In an air gripper a small block takes the piston's push down to one of two jaws. It is pressed into an acetal piston of 19.8 mm diameter, up to 3.6 mm below its axis; the jaws' upper faces lie 12 mm below that axis. On the way it passes a window in the anodised cylinder, 11.7 mm wide and 16.8 long, in which it travels 9.8 mm and must stop the piston from turning. A 2.97 mm pin from either jaw, 2.9 mm to one or the other side of the middle, enters it by 3 mm. The steady push is 169 N, with blows estimated at 400 to 510 N. One goes into each of 4,000 grippers a year.

The block must slide on the window's sides, hold a steel pin and press into plastic. Brass runs well against the anodised wall and mills quickly, and at 4,000 a year flat bar needs no tooling. Outline and both holes are cut in one set-up, so the holes stay true to the sides.

Across the window it measures 11.4 mm, which leaves 0.15 mm on each side and keeps the piston's turn small. Along the travel it is 6 mm: 6 + 9.8 = 15.8, within the 16.8 mm window. A height of 8 mm fills the 8.4 mm between seat and jaws but for 0.4 mm of clearance, so the pin's free length stays short.

There are two 3.05 mm holes, one over each jaw, so either can be driven. About 2.4 mm of pin bears in a hole: 169 / (2.4 × 2.97) = 24 MPa. A blow of 510 N makes it 72 MPa, still below the 120 MPa or so at which even soft brass yields. Corners of R2 suit an end mill in the piston's seat. Both faces are chamfered alike, so it can go in either way up.

The part in build123d (millimetres):

```python
"""Drive block. Brass block, pressed into the piston through the window. It is the same either way up."""

from build123d import *

LEAD_IN = 0.3  # chamfer at the mouths of fits
BLOCK_L, BLOCK_W, BLOCK_H, BLOCK_R = 11.4, 6, 8, 2  # reaches down to the jaws, so that the carrier, the pin from the jaw, works in shear
BLOCK_HOLE = 3.05
CARRIER_Y = 2.9

with BuildPart() as block:
    with BuildSketch():
        RectangleRounded(BLOCK_L, BLOCK_W, BLOCK_R)
        with GridLocations(2 * CARRIER_Y, 0, 2, 1):
            Circle(BLOCK_HOLE / 2, mode=Mode.SUBTRACT)
    extrude(amount=BLOCK_H)
    chamfer(block.faces().filter_by(Axis.Z).edges(), LEAD_IN)

result = block.part
```
